A drone's wing is bolted down to each boom through two of these frames. Origin on the boom's axis, x across, z up.

Each frame holds two round nuts upright at x = ±51: 10 mm thick, from z = −17 to 15, with a flange of 14 × 3 mm at the foot. A bolt loads its nut with up to 870 N, up or down. The plastic wing seat is glued round the upper 15 mm of each nut. Its underside is at z = 24.4 in the middle and z = 0 beyond x = ±41.4. Two ducts of 16 mm hang from it, centred on x = ±33, z = 16.

The boom is an oval, 126 × 152 mm outside; leave 1.2 mm for skin and glue. Bars run along it, 8 × 1.5 mm at both sides and 8 × 3 at the keel. Decks 3 mm thick meet both faces at z = −5 to −2, with 12 mm tabs at x = ±33. 240 a year.

The bolts decide this frame. I use 6 mm birch plywood, so that a deck's tab can enter 3 mm from each face, and cut it by laser.

Each nut stands in an upright T-slot, 10.4 mm wide and 14.4 at the foot, and is potted there. The slot's walls give about 170 mm² of glue, flange included, and the wing seat round the nut's upper 15 mm gives π × 10 × 15 = 470. Together they see 870 / 640 = 1.4 MPa. If the glue lets go, the flange still catches under the shoulders.

The slots for the decks' tabs are only 3.4 mm high, which is narrow for a closed laser cut in 6 mm plywood, so I open them into the T-slots.

The top edge follows the wing seat, with hollows for both ducts. Two windows save weight where little force passes: one of 70 × 48 mm below, with 18 mm corners, and a slot of 36 × 20 in the middle. Varnish keeps damp out.

CAD program (CadQuery, mm):

```python
"""Saddle frame. Stands under a pair of wing bolts; their nuts are keyed into its T-slots, and a deck is tabbed into each face.
Drawn flat: y here is the brief's z, and the ply's thickness runs along z."""

import math
import cadquery as cq

HALF_WIDTH, HALF_HEIGHT, FULLNESS = 63, 76, 2.5  # the section is a full oval
SKIN = 1.0
GLUE = 0.1
LINING = SKIN + GLUE  # from the outside to an open lining, which gives to the skin
BOND = 0.2  # the glue line round a rigid piece, which takes up the scatter of forming and sintering
FRAMING = SKIN + BOND
BED = 0.15  # a side: the glue line in a printed or laser-cut hole
SADDLE_FLOOR = 26
POCKET_FLOOR = 15
POCKET_X = 43
SADDLE_WALL = 1.6
WING_BOLT_X = 51
WING_NUT_D = 10
WING_NUT_LENGTH = 32
WING_FLANGE_D = 14
WING_FLANGE = 3
DUCT_D, DUCT_X, DUCT_Z = 16, 33, 16  # two under the floor: they stiffen it, and lead power and signals apart to the rear bay
SADDLE_PLY = 6
DECK_Z, DECK = -2, 3  # top face and thickness of motor plates, trays and decks
PLATE_TAB = (33, 12)
TAB_PLAY = 0.4
LONGERONS = {"Side": (8, 1.5), "Keel": (8, 3)}  # width and depth


def oval(half, height, count=32):
    points = []
    for k in range(count):
        turn = math.radians(225 + 360 * k / count)
        c, s = math.cos(turn), math.sin(turn)
        reach = (abs(c) ** FULLNESS + abs(s) ** FULLNESS) ** (-1 / FULLNESS)
        points.append(cq.Vector(half * c * reach, height * s * reach))
    edge = cq.Edge.makeSpline(points, periodic=True, parameters=list(range(count + 1)))
    return cq.Wire.assembleEdges([edge])


def longeron_face(name):
    """How far from the boom's axis a longeron's outer face lies. Those on the sides are bedded deeper, so that they run straight into the nose's taper."""
    half, keel = HALF_WIDTH - LINING, HALF_HEIGHT - LINING
    reach, across = {"Side": (half - BED, keel), "Keel": (keel, half)}[name]
    return reach * (1 - (LONGERONS[name][0] / 2 / across) ** FULLNESS) ** (1 / FULLNESS)


foot, ear = POCKET_FLOOR - WING_NUT_LENGTH, POCKET_X - SADDLE_WALL - GLUE
duct_radius = DUCT_D / 2 + BED
duct_side, duct_bottom = DUCT_X - duct_radius, DUCT_Z - duct_radius
tab_bottom = DECK_Z - DECK - TAB_PLAY / 2

section = cq.Sketch().face(oval(HALF_WIDTH - FRAMING, HALF_HEIGHT - FRAMING))
top = SADDLE_FLOOR - SADDLE_WALL - GLUE
section.push([(0, top + HALF_HEIGHT / 2)]).rect(2 * HALF_WIDTH, HALF_HEIGHT, mode="s")

# openings on both sides: x of the middle, bottom, width, height
for x, bottom, width, height in [
    (HALF_WIDTH, -GLUE, 2 * (HALF_WIDTH - ear), HALF_HEIGHT),
    (HALF_WIDTH, duct_bottom, 2 * (HALF_WIDTH - duct_side), HALF_HEIGHT),
    (ear + WING_NUT_D / 2, tab_bottom, WING_NUT_D, DECK + SADDLE_PLY),
    (WING_BOLT_X, foot - TAB_PLAY / 2, WING_NUT_D + TAB_PLAY, WING_NUT_LENGTH),
    (WING_BOLT_X, foot - TAB_PLAY / 2, WING_FLANGE_D + TAB_PLAY, WING_FLANGE + TAB_PLAY),
    # open into the T-slots, since they are too narrow to cut shut in this ply
    (PLATE_TAB[0] + WING_NUT_D / 2, tab_bottom, PLATE_TAB[1] + WING_NUT_D + TAB_PLAY, DECK + TAB_PLAY),
]:
    section.push([(s * x, bottom + height / 2) for s in (1, -1)]).rect(width, height, mode="s")

# longeron notches, open to the outside
width, depth = LONGERONS["Side"]
inner, outer = longeron_face("Side") - depth - GLUE, longeron_face("Side") + 5
section.push([(s * (inner + outer) / 2, 0) for s in (1, -1)]).rect(outer - inner, width + TAB_PLAY, mode="s")
width, depth = LONGERONS["Keel"]
inner, outer = longeron_face("Keel") - depth - GLUE, longeron_face("Keel") + 5
section.push([(0, -(inner + outer) / 2)]).rect(width + TAB_PLAY, outer - inner, mode="s")
section.reset().clean()

# the ducts rest in the rounded corners under the floor
frame = (
    cq.Workplane("XY")
    .placeSketch(section)
    .extrude(SADDLE_PLY)
    .edges("|Z")
    .filter(lambda e: abs(abs(e.Center().x) - duct_side) < 0.01 and abs(e.Center().y - duct_bottom) < 0.01)
    .fillet(duct_radius)
)

lower_window = cq.Workplane("XY").center(0, -37).rect(70, 48).extrude(SADDLE_PLY).edges("|Z").fillet(18)
upper_window = cq.Workplane("XY").center(0, 7).slot2D(36, 20).extrude(SADDLE_PLY)

result = frame.cut(lower_window).cut(upper_window)
```
